- Carries the battery under a small flying toy car and closes its underside. Owners change the battery by hand, from the tail.
- Frame: floor z = 0, tail toward +x, mm. The chassis' flat underside is at z = 11.3, with a floor 0.9 thick.
- Battery: 40 x 18 x 8, 11 g, from x = -13 to 27, underside at z = 3.1. A 1.6 cap and a 5.4 x 2.8 plug stand on its front.
- The plug's socket, 5 long and 7 wide, hangs from the circuit board down to z = 5.9. Its mouth is at x = -15.6, centred at z = 8.1.
- Four 1.4 screws come down to z = 7.2 at x = -6.5 and 12.5, y = ±11.
- It must locate the chassis, and also the board, whose underside is at z = 14.4 and which is 0.8 thick. For this the chassis has two 1.4 holes at x = -17, y = ±5.5, and the board two 1.3 holes at x = -2, y = ±12.6.
- A knock throws the battery aft with 11 N.
- 50,000 a year, used on dusty floors.

A catch that flexes at every battery change calls for polypropylene, and the volume for a mould.

The bay has 0.8 mm walls and 0.3 mm of side play. Its side walls stop 12.2 mm short of the cell's tail, so two fingers can grip the cell. A pocket round the socket takes the plugging force off the solder joints.

The floor runs on as a tongue with a 1.3 mm barb, 0.6 mm behind the cell. A 25 degree ramp lets the battery in and a square face keeps it. Bending 12.8 mm of tongue by 1.3 mm strains it 1.5 x 0.8 x 1.3 / 12.8² = 1%. A pull of 11 N acts 1.05 mm off the tongue's middle and bends it down by about 11 x 1.05 x 12.8² / (2 x 1,400 x 0.6) = 1.1 mm, so the catch's hold in a knock must be tested.

Bosses 4.6 mm deep take the screws. Two 1.2 mm pegs locate the chassis, and two taller dowels reach through the board.

CAD program (CadQuery, mm):

```python
"""Belly cover."""

import math
import cadquery as cq

FRONT, REAR, LEFT, RIGHT = -1, 1, -1, 1
DRAFT = 1
SHUT_OFF = 3  # where the halves of a mould shut on each other along the pull
BORE_DRAFT = 1
LEAD_IN = 0.3
SMALL_SCREW_D = 1.4
SMALL_PILOT = 1.1
TUB_FLOOR = 0.9
TUB_FOOT = 11.3
TUB_TOP = 14.1
POST_D, POST_PITCH = 3.2, (19, 22)
BATTERY, BATTERY_CAP, BATTERY_X = (40, 18, 8), 1.6, 7
BELLY_WALL, BAY_PLAY, HEADROOM, GRIP_L = 0.8, 0.3, 0.2, 12.2
TONGUE_W, BARB_H, BARB_LAND, BARB_RAMP, BARB_PLAY = 11, 1.3, 0.8, 25, 0.6  # the barb rises behind the longest battery
TAB_L, TAB_RIB, TAB_R = 8, 0.8, 2
BELLY_BOSS_H, PEG_AT, PEG_D, PEG_TAB = 4.6, (-17, 5.5), 1.2, 2.6
DOWEL_AT, DOWEL_FOOT_D = (-2, 12.6), 2  # the board's two dowels
BOARD_X, BOARD_Z, BOARD_T = 3, 14.4, 0.8
POWER_PLUG_Z = 5
POWER_SOCKET, POWER_PLUG = (5, 7, 4.4), (4, 5.4, 2.8)
CORNERS = [(FRONT, RIGHT), (FRONT, LEFT), (REAR, RIGHT), (REAR, LEFT)]
POSTS = [(BOARD_X + end * POST_PITCH[0] / 2, side * POST_PITCH[1] / 2) for end, side in CORNERS]
PEGS = [(PEG_AT[0], side * PEG_AT[1]) for side in (RIGHT, LEFT)]
DOWELS = [(DOWEL_AT[0], side * DOWEL_AT[1]) for side in (RIGHT, LEFT)]
BAY_FLOOR = TUB_FOOT - HEADROOM - BATTERY[2]
BAY_FRONT, BATTERY_END = BATTERY_X - BATTERY[0] / 2 - BATTERY_CAP, BATTERY_X + BATTERY[0] / 2
POCKET_PLAY = 0.1
SOCKET_MOUTH = BAY_FRONT - BELLY_WALL - 2 * POCKET_PLAY


def both_sides(half):
    """A closed outline from its right half."""
    return [*half, *((x, -y) for x, y in reversed(half) if y)]


def slab(outline, width=200):
    """A side view (x, z) drawn out across the craft."""
    return cq.Workplane("XZ").polyline(outline).close().extrude(width / 2, both=True)


def turned(profile):
    """A solid of revolution about z from points (r, z)."""
    return cq.Workplane("XZ").polyline(profile).close().revolve(360, (0, 0, 0), (0, 1, 0))


def pilot_hole(diameter, screw_d, depth):
    """The cored hole for a tapping screw, downward from z = 0: a lead-in, then a drafted bore."""
    r, mouth, slope = diameter / 2, screw_d / 2 + 0.05, depth / 2 * math.tan(math.radians(BORE_DRAFT))
    return turned([(0, 0), (mouth, 0), (r + slope, r - mouth), (r - slope, -depth), (0, -depth)])


def flared(origin, length, width, radius, height, draft, corners=None):
    """A block with rounded corners that widens upward from its foot, which is centred on the origin."""

    def outline(grow):
        return cq.Sketch().rect(length + 2 * grow, width + 2 * grow).vertices(corners).fillet(radius + grow)

    top = outline(height * math.tan(math.radians(draft))).moved(cq.Location((0, 0, height)))
    return cq.Workplane("XY", origin=origin).placeSketch(outline(0), top).loft(ruled=True)


BELLY_FOOT, BAY_HALF = BAY_FLOOR - BELLY_WALL, (BATTERY[1] + BAY_PLAY) / 2
WALL_END, BARB_X = BATTERY_END - GRIP_L, BATTERY_END + BARB_PLAY
POWER_Z = BAY_FLOOR + POWER_PLUG_Z


def bay(wall):
    """The battery bay and, ahead of it, the pocket that holds the socket, grown by a wall; both are open above."""
    depth = TUB_FOOT - BAY_FLOOR + wall
    front, rear = BAY_FRONT - wall, WALL_END + 2
    battery = (
        flared(((front + rear) / 2, 0, BAY_FLOOR - wall), rear - front, 2 * (BAY_HALF + wall), 0.8 + wall, depth, DRAFT, "<X")
        .faces("<Z")
        .edges("not >X")
        .fillet(0.5 + wall)
    )
    foot = POWER_Z - POWER_SOCKET[2] / 2 - LEAD_IN - wall
    socket = flared(
        (SOCKET_MOUTH - POWER_SOCKET[0] / 2, 0, foot),
        POWER_SOCKET[0] + 2 * (POCKET_PLAY + wall),
        POWER_SOCKET[1] + 2 * (POCKET_PLAY + wall),
        0.2 + wall,
        TUB_FOOT - foot,
        DRAFT / 2,
    )
    return battery.union(socket)


def plug_notch():
    """The plug's way through the bay's front wall; the socket's rim bears on what is left."""
    half, foot = POWER_PLUG[1] / 2 + LEAD_IN, POWER_Z - POWER_PLUG[2] / 2 - LEAD_IN
    return (
        cq.Workplane("YZ", origin=(SOCKET_MOUTH, 0, 0))
        .polyline([(-half, foot), (half, foot), (half + 0.1, TUB_FOOT), (-half - 0.1, TUB_FOOT)])
        .close()
        .extrude(2 * BELLY_WALL)
    )


def bay_mouth():
    """All that lies aft of the side walls and above the floor: here two fingers take the battery by its sides."""
    lean = (TUB_TOP - BAY_FLOOR) * math.tan(math.radians(SHUT_OFF))
    return slab([(WALL_END, BAY_FLOOR), (BARB_X + 2 * TAB_L, BAY_FLOOR), (BARB_X + 2 * TAB_L, TUB_TOP), (WALL_END - lean, TUB_TOP)])


part = bay(BELLY_WALL).cut(bay_mouth())

# four bosses for the board's screws
boss_foot = POST_D / 2 - BELLY_BOSS_H * math.tan(math.radians(DRAFT))
boss = turned([(0, 0), (POST_D / 2, 0), (boss_foot, -BELLY_BOSS_H), (0, -BELLY_BOSS_H)])
pilot = pilot_hole(SMALL_PILOT, SMALL_SCREW_D, BELLY_BOSS_H)
for x, y in POSTS:
    part = part.union(boss.translate((x, y, TUB_FOOT))).cut(pilot.translate((x, y, TUB_FOOT)))

# on tabs at the rim: two pegs that locate the chassis, and two dowels that locate the board
tabs = (
    cq.Workplane("XY", origin=(0, 0, TUB_FOOT))
    .pushPoints([(x + PEG_TAB / 2, y) for x, y in PEGS])
    .slot2D(2 * PEG_TAB, PEG_TAB)
    .extrude(-1.5 * BELLY_WALL)
)
dowel_tabs = (
    cq.Workplane("XY", origin=(0, 0, TUB_FOOT))
    .pushPoints([(x, y - math.copysign(PEG_TAB / 2, y)) for x, y in DOWELS])
    .slot2D(2 * PEG_TAB, PEG_TAB, 90)
    .extrude(-1.5 * BELLY_WALL)
)
part = part.union(tabs).union(dowel_tabs)
r, foot, shoulder = PEG_D / 2, DOWEL_FOOT_D / 2, BOARD_Z - TUB_FOOT - 0.2
peg, dowel = TUB_FLOOR + LEAD_IN, BOARD_Z + BOARD_T + LEAD_IN - TUB_FOOT
peg_pin = turned([(0, 0), (r, 0), (r, peg - LEAD_IN), (r - LEAD_IN, peg), (0, peg)])
for x, y in PEGS:
    part = part.union(peg_pin.translate((x, y, TUB_FOOT)))
dowel_pin = turned(
    [(0, 0), (foot, 0), (foot - 0.1, shoulder - LEAD_IN), (r, shoulder), (r, dowel - LEAD_IN), (r - LEAD_IN, dowel), (0, dowel)]
)
for x, y in DOWELS:
    part = part.union(dowel_pin.translate((x, y, TUB_FOOT)))
part = part.cut(bay(0)).cut(plug_notch())

# the closed floor runs on as a springy tongue, which ends in a release tab
tongue = (
    cq.Workplane("XY", origin=(0, 0, BELLY_FOOT))
    .polyline(both_sides([(WALL_END, BAY_HALF - 0.5), (BARB_X, TONGUE_W / 2), (BARB_X + TAB_L, TONGUE_W / 2)]))
    .close()
    .extrude(BELLY_WALL)
    .edges("|Z and >X")
    .fillet(TAB_R)
)
part = part.union(tongue)

# the catch: a ramp lets the battery in, and a square face keeps it until a finger draws the tab down
crest, toe = BAY_FLOOR + BARB_H, BARB_X + BARB_LAND + BARB_H / math.tan(math.radians(BARB_RAMP))
part = part.union(slab([(BARB_X, BAY_FLOOR), (BARB_X, crest), (BARB_X + BARB_LAND, crest), (toe, BAY_FLOOR)], TONGUE_W))
tip = BARB_X + TAB_L
part = part.union(
    slab(
        [
            (tip - 3 * TAB_RIB, BAY_FLOOR),
            (tip - 2 * TAB_RIB, BAY_FLOOR + TAB_RIB / 2),
            (tip - TAB_RIB, BAY_FLOOR + TAB_RIB / 2),
            (tip, BAY_FLOOR),
        ],
        TONGUE_W - 2 * TAB_R,
    )
)

result = part
```
